Please design the fins of the evaporator in a forced-air refrigerator. Fans push chamber air down a duct at the back, and the fins cool it.

Datum: the coil's centre.
- The duct is 42 mm deep, front to back. Two end plates stand upright across it, with 400 mm between them.
- Eight horizontal copper tubes, 8 mm in diameter once expanded, run from plate to plate. They are in one upright row at 36 mm pitch, in the middle of the duct's depth, and are expanded after the fins are on.
- Duty: 140 W, with the air at 2 °C and the tubes at about -8 °C.
- Frost builds up while the compressor runs. It melts in the pauses, and the water must run off downwards.

Each refrigerator has one coil; we make 3,000 a year.

Air and meltwater both go down, so the fins stand upright and square to the tubes. Aluminium conducts well and presses easily at 0.2 mm.

Each fin is 36 mm deep and 288 mm high, one tube pitch for each of the eight tubes, which leaves 3 mm free in front and behind. There are 67 fins at 6 mm pitch. The 5.8 mm gaps leave room for frost, and the pack is 396 mm long, inside the 400 mm between the plates.

The surface is 67 × 2 × 0.00997 = 1.3 m². For 140 W at 10 K it must pass 140 / (1.3 × 10) = 11 W/m²K, which moving air should reach; this is to be tested.

Holes are 7.95 mm, so the expanded tubes grip every fin. Flanges 30 mm high at the four corners space the fins and lock them into a stack, and the rest of the edges stays open.

The part in CadQuery (millimetres):

```python
"""Fin pack. Fins stacked along z; flanges at their corners space them and lock them together.

The origin is the middle of the first fin's outer face; the coil's centre is at z = 198.1.
z runs along the tubes, x through the duct's depth, and y up.
"""

import cadquery as cq

EVAPORATOR_D = 8
PASSES = 8
PASS_PITCH = 36
FINS = 67
FIN_PITCH = 6
FIN_T = 0.2
FIN_DEEP = 36
FIN_LOCK = 30
COIL_H = PASSES * PASS_PITCH
PASS_ZS = [(k - (PASSES - 1) / 2) * PASS_PITCH for k in range(PASSES)]
STAND = (True, True, False)

FIN_HOLE, PACK_L = EVAPORATOR_D - 0.05, (FINS - 1) * FIN_PITCH + FIN_T

fins = (
    cq.Workplane("XY")
    .pushPoints([(0, 0, k * FIN_PITCH) for k in range(FINS)])
    .box(FIN_DEEP, COIL_H, FIN_T, centered=STAND)
)
flanges = (
    cq.Workplane("XY")
    .rarray(FIN_DEEP - FIN_T, COIL_H - FIN_LOCK, 2, 2)
    .box(FIN_T, FIN_LOCK, PACK_L, centered=STAND)
)
holes = (
    cq.Workplane("XY")
    .pushPoints([(0, z) for z in PASS_ZS])
    .circle(FIN_HOLE / 2)
    .extrude(PACK_L)
)

result = fins.union(flanges).cut(holes)
```
